- The pad joins a bought swivel castor to the end of a swinging steel arm on a rack-lifting truck.
- Datum: the castor's swivel axis.
- Castor: top plate 90 x 90 x 8 mm, with four 9 mm holes at the corners of a 70 mm square. It is screwed on from below.
- Arm: 20 mm thick and 32 mm high, flat underneath, its middle plane 35 mm outboard of the axis. Three 9 mm holes run down through it, at -18, 0 and +18 mm along the arm.
- Load: 3.3 kN upward at the wheel, which trails 22 mm from the swivel axis in any direction.
- One on each side of the truck. Left and right should be the same piece.
- 400 a year, on dry concrete.

The wheel pushes up inboard of the arm, so the pad is a cantilever from the arm's inner edge, 25 mm from the swivel axis. With the castor trailing inward the lever is 25 + 22 = 47 mm, and the moment 3,300 x 0.047 = 155 N m. Across 100 x 10 mm of steel that is 93 MPa, without counting the castor's own plate. S235 yields at 235.

The three arm screws sit only 10 mm from that edge. They share 155 / 0.010 = 15.5 kN, about 5.2 kN each, which M8 screws carry.

All seven holes are tapped M8 straight through, so no nuts are needed between arm and castor. The piece is laser-cut, tapped in a jig and zinc plated. The pattern is symmetrical along the arm, so a pad turned half round fits the other side.

CAD program (CadQuery, mm):

```python
"""Castor pad."""

import cadquery as cq

CASTOR_Y = 255
CASTOR_SCREWS = 70
CASTOR_PLATE = 90
ROCKER_Y = 280
ROCKER_T = 20
CASTOR_PAD_T = 10
ARM_SCREWS = (-18, 0, 18)


def corners(w, h, centre=(0, 0)):
    return [(centre[0] + i * w / 2, centre[1] + j * h / 2) for i in (-1, 1) for j in (-1, 1)]


CASTOR_HOLES = corners(CASTOR_SCREWS, CASTOR_SCREWS)
PAD_TAPS = CASTOR_HOLES + [(x, ROCKER_Y + ROCKER_T / 2 - CASTOR_Y) for x in ARM_SCREWS]

result = (
    cq.Workplane("XY")
    .rect(CASTOR_PLATE + 10, CASTOR_PLATE + 10)
    .extrude(CASTOR_PAD_T)
    .edges("|Z")
    .fillet(10)
    .faces(">Z")
    .workplane(origin=(0, 0, CASTOR_PAD_T))
    .pushPoints(PAD_TAPS)
    .hole(8)
)
```
